Each sprung air pad on our measuring machine is pressed against its guide by a stack of disc springs. I need the piece between spring and pad.

Take the pad's back face as zero. The pad has a 90° cone there, made for an 8 mm ball whose centre lies in that face, and it must be free to tilt. A wall starts 3 mm behind the pad, with an M12×1 thread right through it. The springs are 10 mm outside and 5.2 mm inside, and lie in that thread. Behind them sits a screw with a 5.1 mm hole, 10 mm deep, in its end.

Three stacks are used, 2.15, 2.4 and 3.15 mm high when fitted, with forces of 600, 270 and 900 N. One piece must suit all three and keep the discs centred. Twelve go into each machine, 1440 a year.

The piece does three jobs in line: it tilts, pushes and guides. A half ball of 8 mm diameter sits in the pad's cone. Behind it the body grows to 10 mm, which gives the discs a full shoulder and still slides through the M12×1 thread. A 5 mm stem centres the discs and runs on into the screw's hole.

The shoulder lies 8.4 mm behind the pad's back face and the stem is 10 mm long. With the tallest stack, 6.85 mm of stem is still guided in the screw. With the shortest, 2.15 mm remain before the stem touches bottom, so the force always passes through the springs.

At 900 N the 8 mm neck sees 900 / 50 = 18 MPa. Wear at the ball matters more than strength, so I use 42CrMo4 and harden the ball by induction. Everything is round about one axis, so it is turned, from both ends. Blackening protects it.

The model, in build123d:

```python
"""Preload plunger."""

from functools import cache
from build123d import *

BALL_D = 8
STUD_NECK = 2.5
PLUNGER_D = 10
PLUNGER_L = 8.4
STEM_D = 5
STEM_L = 10


def thread(d, pitch, start, end, male=True):
    return {"male": male, "d": d, "pitch": pitch, "from": list(start), "to": list(end)}


def done(piece, *threads):
    """The finished solid, with its list of holes and threads."""
    part = piece.part
    part.bores, part.blank, part.as_cut = getattr(piece, "bores", []), getattr(piece, "blank", part), getattr(piece, "as_cut", None)
    part.threads = [*threads, *(thread(b.d, b.pitch, b.at, b.at + b.way * b.depth, False) for b in part.bores if b.kind == "tap")]
    return part


def turned(*profile, mode=Mode.ADD):
    """A solid of revolution about z through (radius, z) points."""
    with BuildSketch(Plane.XZ) as half:
        Polygon(*profile, align=None)
    revolve(half.sketch, Axis.Z, mode=mode)


@cache
def make_preload_plunger():
    r, end = STEM_D / 2, PLUNGER_L + STEM_L
    with BuildPart() as plunger:
        turned((0, 0), (BALL_D / 2, 0), (BALL_D / 2, STUD_NECK), (PLUNGER_D / 2, STUD_NECK + 1), (PLUNGER_D / 2, PLUNGER_L), (r, PLUNGER_L), (r, end - 0.5), (r - 0.5, end), (0, end))
        Sphere(BALL_D / 2, arc_size2=0, align=(Align.CENTER, Align.CENTER, Align.MAX))
    return done(plunger)


result = make_preload_plunger()
```
